At the tail of a small drone, one part must hold the battery plug, two video antennas and a radio aerial. It fits over two 3.5 mm posts at (±8.8, 33.8), between plates at z = 3 and 27 that must still clamp on the posts (mm; tail towards +y). The upper plate, 2.5 mm thick, is notched at the tail: its edge runs from (0, 32.8), rounded at 9 mm, out to (±12.4, 40.4), rounded at 3.6 mm, and whatever rises past z = 27 must stay behind it. The plug is a male XT30, 5.2 by 10.2 by 10 mm, with a grip 0.5 mm deep sunk in each broad side, 7.2 to 9.2 mm behind its face. The battery's half must seat on that face from behind, and unplugging pulls with up to 30 N. Each antenna has a soft 3.1 mm stem and a 2.8 by 2.2 mm connector that has to go through first, towards a transmitter inside the body. The aerial is a 0.8 mm wire. Propeller tips pass 19 mm from the centreline. 300 a year.

Sprung fingers, bent cable ways and slanting tubes in one piece suit powder printing, so it is PA12. Two sleeves, 23.8 mm long so that the plates clamp the posts and not the plastic, grip by three crush ribs each. A web joins them and carries the rest.

The plug's pocket faces rearward, 15 degrees up, with the plug's face flush at its mouth. Two fingers, 4 mm long, 5.6 wide and 0.9 thick, catch in the plug's grips. At 15 N each, acting 0.8 mm off the finger's middle, the stress is about 19 MPa. They stand on a bar 1.6 mm thick. But the same offset bends each finger outward, and the barbs catch only 0.4 mm deep. Fingers 6 mm long would open by 12 N mm x 6² / (2 x 1700 MPa x 0.34 mm⁴) = 0.37 mm, and little but friction would hold the plug at 30 N. At 4 mm they open by 0.17 mm, and the barbs stay caught. The price is a strain of 3.4% as the plug snaps in, but that comes only once, which PA12 bears.

The antenna tubes lean 23 degrees apart. Nylon won't stretch over the connector, so a 3.2 by 2.6 mm way notches each bore and turns through an elbow into the web. Two ribs, 0.3 mm closer together than the soft stem is thick, then grip it. A 1.3 mm eye leads the aerial out.

CAD program (CadQuery, mm):

```python
"""Rear mount."""

import math
import cadquery as cq

DECK = 3.0
POST_H = 24.0
POST_D = 3.5
POST_X, POST_Y = 8.8, 33.8
SLEEVE_D, SLEEVE_H = 6.3, POST_H - 0.2  # short, so that the screws clamp the standoffs
RIB_ARC, RIB_LEAD = 50.0, 2.0  # crush ribs in each sleeve and tube
SLEEVE_RIBS, SLEEVE_TIGHT = (60, 180, 300), 0.08
TUBE_RIBS, TUBE_TIGHT = (90, 270), 0.3  # these press into the antenna's soft jacket
MARK_ZS, MARK_L, MARK_W, MARK_DEPTH = (10.4, 15.9, 21.4), 4.2, 1.2, 0.5  # crosses sunk in the sleeves' outer sides
WEB_T, WEB_Z = 3.0, (12.0, 25.5)
AERIAL_EYE = (-4.8, 13.4)
AERIAL_EYE_D = 1.3
TUBE_D, TUBE_L, TUBE_TOP, TUBE_WAY = 6.5, 9.5, cq.Vector(8.3, 43.0, 30.2), cq.Vector(0.2, 0.46, 0.87).normalized()
COAX_WAY_W, COAX_WAY_H, COAX_X, COAX_Z, COAX_SPLAY = 2.6, 3.2, 4.7, 21.4, 8.0  # passes a U.FL plug through tube and web; nylon doesn't stretch, so its corners notch the bore
ELBOW_D, ELBOW_W, ELBOW_DROP = 3.4, 3.3, 0.5  # the plug turns in this room under the tube's floor
PLUG_W, PLUG_H, PLUG_L, PLUG_KEY = 5.2, 10.2, 10.0, 1.3  # XT30 male body
PLUG_SHROUD = 0.6
PLUG_GRIP_ZS = (-9.2, -7.2)
POCKET_WALL, POCKET_TILT, POCKET_MOUTH = 1.2, 15.0, (0, 43.6, 22)  # the plug's face is flush with the mouth, so the battery's XT30 seats on it
POCKET_PLAY, POCKET_LEAD = 0.15, 0.3
FINGER_L, FINGER_W, FINGER_T, FINGER_GAP, BARB_H, BARB_L = 4.0, 5.6, 0.9, 0.6, 0.4, 1.4  # two sprung fingers catch in the plug's grips; longer ones would bend open under the pull
FINGER_ROOT = 1.6  # the bar that each finger stands on, which takes the pull of unplugging the battery
POCKET_L = FINGER_ROOT + FINGER_L - PLUG_GRIP_ZS[0] - POCKET_PLAY
POCKET = cq.Plane(POCKET_MOUTH, xDir=(-1, 0, 0), normal=(0, math.cos(math.radians(POCKET_TILT)), math.sin(math.radians(POCKET_TILT))))
STEM_D = 3.1
SEAT_PLAY = 0.3


def polar(r, angle):
    return r * math.cos(math.radians(angle)), r * math.sin(math.radians(angle))


def spun(x, y, angle):
    c, s = polar(1, angle)
    return round(x * c - y * s, 6), round(x * s + y * c, 6)


def whole(half):
    return half + [(-x, y, r) for x, y, r in reversed(half) if x]


def profile(plane, corners):
    """A flat outline through corners (x, y, radius)."""
    outline = cq.Workplane(plane)
    for i, (x, y, r) in enumerate(corners):
        a, b = corners[i - 1], corners[(i + 1) % len(corners)]
        p = cq.Vector(x, y)
        u, v = (cq.Vector(a[0], a[1]) - p).normalized(), (cq.Vector(b[0], b[1]) - p).normalized()
        half = math.acos(u.dot(v)) / 2
        start, end = p + u * (r / math.tan(half)), p + v * (r / math.tan(half))
        outline = outline.lineTo(start.x, start.y) if i else outline.moveTo(start.x, start.y)
        if r:
            middle = p + (u + v).normalized() * (r / math.sin(half) - r)
            outline = outline.threePointArc((middle.x, middle.y), (end.x, end.y))
    return outline.close()


POSTS = [(POST_X, POST_Y), (-POST_X, POST_Y)]


def cross(plane, length, width, end, root):
    """An X of two bars, with end and root radii."""
    arm = [(length / 2, -width / 2, end), (length / 2, width / 2, end), (width / 2, width / 2, root)]
    return profile(plane, [(*spun(x, y, 45 + 90 * k), r) for k in range(4) for x, y, r in arm])


def plug_section(grow=0.0, offset=0.0):
    """The XT30's outline, keyed by two bevelled corners."""
    w, h, key = PLUG_W / 2 + grow, PLUG_H / 2 + grow, PLUG_KEY + 0.6 * grow
    plane = cq.Plane(POCKET.toWorldCoords((0, 0, offset)), POCKET.xDir, POCKET.zDir)
    return profile(plane, whole([(w - key, -h, 0), (w, key - h, 0), (w, h, max(grow, 0.2))]))


def ribbed_bore(d, length, ribs, angles, tight):
    """The room for a rod d that enters at z = 0: ribs of that length, with ramped starts, grip it."""
    crest, root = (d - tight) / 2, d / 2 + SEAT_PLAY
    rib = (
        cq.Workplane("XZ")
        .polyline([(root, 0), (root, ribs), (crest, ribs), (crest, RIB_LEAD)])
        .close()
        .revolve(RIB_ARC, (0, 0, 0), (0, 1, 0))
    )
    bore = cq.Workplane("XY").circle((d + SEAT_PLAY) / 2).extrude(length)
    for angle in angles:
        bore = bore.cut(rib.rotate((0, 0, 0), (0, 0, 1), angle - RIB_ARC / 2))
    return bore


def antenna_bore(inboard):
    """The antenna's plug goes first: down between the ribs, and round an elbow that is widened toward the frame's middle, on the side inboard (1 or -1) of y."""
    way = cq.Workplane("XY").rect(COAX_WAY_H, COAX_WAY_W).extrude(TUBE_L + ELBOW_DROP)
    elbow = (
        cq.Workplane("XZ", origin=(0, inboard * (ELBOW_W - COAX_WAY_W) / 2, TUBE_L + ELBOW_DROP))
        .circle(ELBOW_D / 2)
        .extrude(ELBOW_W / 2, both=True)
    )
    return ribbed_bore(STEM_D, TUBE_L, TUBE_L - RIB_LEAD, TUBE_RIBS, TUBE_TIGHT).union(way).union(elbow)


foot = TUBE_TOP - TUBE_WAY * TUBE_L
mount = cq.Workplane("XY", origin=(0, 0, DECK)).pushPoints(POSTS).circle(SLEEVE_D / 2).extrude(SLEEVE_H)
web = (
    cq.Workplane("XZ", origin=(0, POST_Y + WEB_T / 2, 0))
    .polyline([
        (-POST_X, WEB_Z[0]),
        (-POST_X / 2, WEB_Z[0]),
        (-PLUG_W / 2, WEB_Z[0] + 2),
        (PLUG_W / 2, WEB_Z[0] + 2),
        (POST_X / 2, WEB_Z[0]),
        (POST_X, WEB_Z[0]),
        (POST_X, WEB_Z[1]),
        (-POST_X, WEB_Z[1]),
    ])
    .close()
    .extrude(WEB_T / 2 + 0.4, both=True)
)
mount = mount.union(web).union(plug_section(POCKET_WALL).extrude(-POCKET_L))

tubes = [cq.Plane((s * foot.x, foot.y, foot.z), normal=(s * TUBE_WAY.x, TUBE_WAY.y, TUBE_WAY.z)) for s in (1, -1)]
for tube in tubes:
    half_section = profile(
        cq.Plane(tube.origin, xDir=tube.xDir, normal=tube.yDir * -1),
        [(0, -TUBE_D / 2, 0), (TUBE_D / 2, -TUBE_D / 2, TUBE_D / 2 - 0.5), (TUBE_D / 2, TUBE_L, 0.3), (0, TUBE_L, 0)],
    )
    mount = mount.union(half_section.revolve(360, (0, 0, 0), (0, 1, 0)))
for s, tube in zip((1, -1), tubes):
    top = cq.Plane(tube.toWorldCoords((0, 0, TUBE_L)), xDir=(0, tube.zDir.z, -tube.zDir.y), normal=tube.zDir * -1)
    mount = mount.cut(cq.Workplane(obj=antenna_bore(-s).val().moved(cq.Location(top))))
    coax_way = (
        cq.Workplane(cq.Plane((s * COAX_X, POST_Y - 3, COAX_Z), xDir=(0, 0, 1), normal=(*polar(1, 90 - s * COAX_SPLAY), 0)))
        .rect(COAX_WAY_H, COAX_WAY_W)
        .extrude(foot.y - POST_Y + 4)
    )
    mount = mount.cut(coax_way)

post_bore = ribbed_bore(POST_D, POST_H, POST_H, SLEEVE_RIBS, SLEEVE_TIGHT).rotate((0, 0, 0), (0, 0, 1), 90)
for x, y in POSTS:
    mount = mount.cut(post_bore.translate((x, y, DECK)))
for s in (1, -1):
    for z in MARK_ZS:
        side = cq.Plane((s * (POST_X + SLEEVE_D / 2 - MARK_DEPTH), POST_Y, z), xDir=(0, 1, 0), normal=(1, 0, 0))
        mount = mount.cut(cross(side, MARK_L, MARK_W, 0.2, 0.1).extrude(s * SLEEVE_D))
mount = mount.cut(
    cq.Workplane("XZ", origin=(AERIAL_EYE[0], POST_Y, AERIAL_EYE[1]))
    .circle(AERIAL_EYE_D / 2)
    .extrude(SLEEVE_D, both=True)
)

# The plug goes in at the mouth, up to a shoulder; its leads run on through
mount = mount.cut(plug_section(POCKET_PLAY).extrude(-PLUG_L))
lead_in = cq.Solid.makeLoft(
    [plug_section(POCKET_PLAY + POCKET_LEAD).val(), plug_section(POCKET_PLAY, -POCKET_LEAD).val()], True
)
mount = mount.cut(cq.Workplane(obj=lead_in))
mount = mount.cut(plug_section(-PLUG_SHROUD).extrude(-2 * PLUG_L))

catch = PLUG_GRIP_ZS[0] + POCKET_PLAY
mount = mount.cut(
    cq.Workplane(POCKET)
    .workplane(offset=catch - FINGER_L)
    .rect(PLUG_W + 2 * (POCKET_PLAY + FINGER_T + FINGER_GAP), FINGER_W + 2 * FINGER_GAP)
    .extrude(FINGER_L + BARB_L + FINGER_GAP)
)
back = POCKET_PLAY + FINGER_T
finger = [(-BARB_H, 0), (POCKET_PLAY + POCKET_LEAD, -BARB_L), (back, -BARB_L), (back, FINGER_L), (POCKET_PLAY, FINGER_L), (POCKET_PLAY, 0)]
for s in (1, -1):
    mount = mount.union(
        cq.Workplane(cq.Plane(POCKET.toWorldCoords((0, 0, catch)), xDir=POCKET.xDir, normal=POCKET.yDir))
        .polyline([(s * (PLUG_W / 2 + x), y) for x, y in finger])
        .close()
        .extrude(FINGER_W / 2, both=True)
    )
for angle in (0, 90):
    mount = mount.cut(
        cq.Workplane(cq.Plane(POCKET.toWorldCoords((0, 0, -4)), xDir=(1, 0, 0), normal=POCKET.yDir))
        .slot2D(4.2, 1.1, angle)
        .extrude(PLUG_H)
    )

result = mount
```
